On each motor of a six-rotor drone, a slit collet grips the shaft when a nut above the propeller pulls it upward into this part with about 1,500 N. The same pull clamps the propeller's 13.5 mm hub onto it. Measured down from the propeller's seat, the collet tapers from 5 mm diameter at 2 mm to 7.5 mm at 9 mm, and above that it is a 5 mm stud. The motor's cap begins 11.5 mm below the seat. The part turns at 7,000 rpm outdoors, and 6,000 a year are needed.

The part has to squeeze the collet evenly and give the propeller a square seat. Both surfaces are round about one axis, so I turn it from 6061-T6 bar, bore the taper, face the seat and anodise it.

The bore matches the collet's taper, about 10 degrees a side, and ends in a 5.1 mm hole that clears the stud. The collar is 8 mm high, so 1 mm of the collet still stands out below and can draw further in. That leaves 2.5 mm between the collet and the motor's cap.

The body is 10.7 mm across. At the wide end of the taper the 0.6 mm chamfer outside leaves 1.2 mm of wall, and where the chamfer ends the wall is 1.9 mm. With friction of 0.1 to 0.2 the cone spreads the wall with 610 to 840 N over about 13 mm² of section. That is 47 to 65 MPa, well below yield. The 15 mm disc on top, 1.6 mm thick, supports the whole hub.

The part in FreeCAD (millimetres):

```python
"""Collar."""

import FreeCAD as App
import Part
from FreeCAD import Vector

STUD_D = 5
STUD_CLEAR = 5.1
COLLET_Z = -9
COLLET_D = 7.5
COLLET_CONE = 7
COLLAR_D = 10.7
COLLAR_H = 8
DISC_D = 15
DISC_T = 1.6


def half_section(points):
    """A face through points (radius, z), to revolve about z."""
    corners = [Vector(r, 0, z) for r, z in points]
    return Part.Face(Part.makePolygon(corners + corners[:1]))


def cone_radius(z):
    """The taper that collet and collar share."""
    return COLLET_D / 2 - (z - COLLET_Z) * (COLLET_D - STUD_D) / 2 / COLLET_CONE


COLLAR_THROAT = COLLET_Z + COLLET_CONE * (COLLET_D - STUD_CLEAR) / (COLLET_D - STUD_D)

collar = half_section([
    (cone_radius(-COLLAR_H), -COLLAR_H), (COLLAR_D / 2 - 0.6, -COLLAR_H), (COLLAR_D / 2, 0.6 - COLLAR_H), (COLLAR_D / 2, -DISC_T - 0.8),
    (DISC_D / 2, -DISC_T), (DISC_D / 2, 0), (STUD_CLEAR / 2, 0), (STUD_CLEAR / 2, COLLAR_THROAT)]).revolve(Vector(0, 0, 0), Vector(0, 0, 1), 360)

result = collar
Part.show(result)
```
